The propeller shaft of a swinging underwater pod needs a housing that also carries the guard ring. Positions run aft from the pod's rear face; the swing centre lies 14 mm ahead of it.
- Pod: four M2.5 threads at 18 mm radius, on the diagonals. A can flange, 31 mm across and 1 mm thick, must be clamped in between.
- Shaft 4.96 mm in two flanged bushes, 7 mm outside and 8 mm long, with outer seats at 1 and 56 mm. They are lubricated by sea water.
- Guard ring hub: 11 mm bore, from 30.5 to 56 mm, four M2 screws at 35 mm on the diagonals, and a 2 mm drain at 47 mm, low to starboard.
- A rubber boot's bead, 12.3 mm bore and 3 mm wide, sits at 11.5 mm.
- The part swings 15° in a fixed 36 mm opening between 14 and 17 mm, which the boot's two 1 mm layers share.
- Peak bending 2.5 N m; ten a year.

The opening decides the diameter. At its outer edge, 31 mm behind the swing centre, the axis moves 31 x tan 15° = 8.3 mm. A 12 mm tube then reaches 14.5 mm of the 18 mm radius and leaves 3.5 mm for two layers of boot. Strength is no issue: even on the 10.94 mm seat with its 7 mm bore, 2.5 N m makes about 23 MPa. The small holes may raise that fourfold, which 6061-T6 still carries.

The 7 mm bore runs straight through, so one reamer lines up both bushes, 49 mm apart between centres. A 42 mm flange takes the pod screws, and a recess 0.9 mm deep clamps the can's 1 mm flange. The boot's groove is 13 mm at its bottom, between lands of 14.4 mm. Behind it the tube steps down to 10.94 mm, and the shoulder locates the ring's hub.

Water enters through a 2 mm cross hole at 21 mm and through one that meets the hub's drain. Turned 6061-T6, black anodised.

The model, in CadQuery:

```python
"""Stern tube.

The origin is the swing centre, 14 mm ahead of the pod's rear face; Y runs forward, X to starboard, Z up.
BOOT_SEAT_Y, HUB_FRONT, HUB_BACK, HUB_SCREW_Y and RINSE_Y are measured from a plane 82 mm ahead of the swing centre; PIVOT_Y converts them.
"""

from math import cos, radians, sin
import cadquery as cq

CLEAR = {2: 2.2, 2.5: 2.8, 3: 3.4, 4: 4.2, 10: 10.2}
DIAGONALS = (45, 135, 225, 315)
EDGE = 0.4
PIVOT_Y = -82
BOOT_SEAT_R = 6.5
BOOT_SEAT_Y = -107.5
BOOT_SEAT_L = 3
HUB_FRONT = -126.5
HUB_BACK = -152
HUB_BORE_D = 11
HUB_SCREW_Y = -131
RINSE_ANGLE, RINSE_Y, RINSE_D = DIAGONALS[3], -143, 2  # a hole low in the hub feeds the aft bush, and drains the stern tube
POD_BACK = -14
BAND_R = 21
POD_SCREW_R = 18
CAN_FLANGE_R = 15.5
CAN_FLANGE_T = 1
STERN_FLANGE_Y, STERN_R, STERN_SEAT_R = -18, 6, HUB_BORE_D / 2 - 0.03
STERN_FACE, STERN_SHOULDER, STERN_END = POD_BACK - CAN_FLANGE_T, HUB_FRONT - PIVOT_Y, HUB_BACK - PIVOT_Y
SHAFT_BUSH_D = 7


def ray(angle):
    """The direction across the hull, from starboard over the top."""
    return cq.Vector(cos(radians(angle)), 0, sin(radians(angle)))


def radial_hole(angle, y, d):
    """A cutter from the shaft's axis out through one wall of the tube."""
    plane = cq.Plane(origin=(0, y, 0), xDir=(0, 1, 0), normal=ray(angle))
    return cq.Workplane(plane).circle(d / 2).extrude(STERN_R + 2)


BOOT_GROOVE_Y = BOOT_SEAT_Y - PIVOT_Y
STERN_OUTSIDE = [
    (STERN_SEAT_R - 0.3, STERN_END),
    (STERN_SEAT_R, STERN_END + 0.3),
    (STERN_SEAT_R, STERN_SHOULDER),
    (STERN_R, STERN_SHOULDER),
    (STERN_R, BOOT_GROOVE_Y - 6),
    (BOOT_SEAT_R + 0.7, BOOT_GROOVE_Y - 2.5),
    (BOOT_SEAT_R + 0.7, BOOT_GROOVE_Y - BOOT_SEAT_L / 2),
    (BOOT_SEAT_R, BOOT_GROOVE_Y - BOOT_SEAT_L / 2),
    (BOOT_SEAT_R, BOOT_GROOVE_Y + BOOT_SEAT_L / 2),
    (BOOT_SEAT_R + 0.7, BOOT_GROOVE_Y + BOOT_SEAT_L / 2),
    (BOOT_SEAT_R + 0.7, BOOT_GROOVE_Y + 3),
    (STERN_R + 3.5, STERN_FLANGE_Y),
    (BAND_R - EDGE, STERN_FLANGE_Y),
    (BAND_R, STERN_FLANGE_Y + EDGE),
    (BAND_R, POD_BACK - 0.1),
]
STERN_RECESS = [(CAN_FLANGE_R + 0.3, POD_BACK - 0.1), (CAN_FLANGE_R, POD_BACK - 0.4), (CAN_FLANGE_R, STERN_FACE)]
FEED_HOLE_Y, FEED_HOLE_D = STERN_FLANGE_Y - 17, 2  # lets water to the bushes

seat = SHAFT_BUSH_D / 2
inside = [(seat, STERN_FACE), (seat, STERN_END + 0.3), (seat + 0.3, STERN_END)]

part = (
    cq.Workplane("XY")
    .polyline([*STERN_OUTSIDE, *STERN_RECESS, *inside])
    .close()
    .revolve(360, (0, 0, 0), (0, 1, 0))
)

pod_screws = (
    cq.Workplane("XZ", origin=(0, STERN_FLANGE_Y, 0))
    .polarArray(POD_SCREW_R, DIAGONALS[0], 360, len(DIAGONALS))
    .circle(CLEAR[2.5] / 2)
    .extrude(5, both=True)
)
part = part.cut(pod_screws)

for angle in DIAGONALS:
    part = part.cut(radial_hole(angle, HUB_SCREW_Y - PIVOT_Y, 2))
for angle in (90, 270):
    part = part.cut(radial_hole(angle, FEED_HOLE_Y, FEED_HOLE_D))
part = part.cut(radial_hole(RINSE_ANGLE, RINSE_Y - PIVOT_Y, RINSE_D))

result = part
```
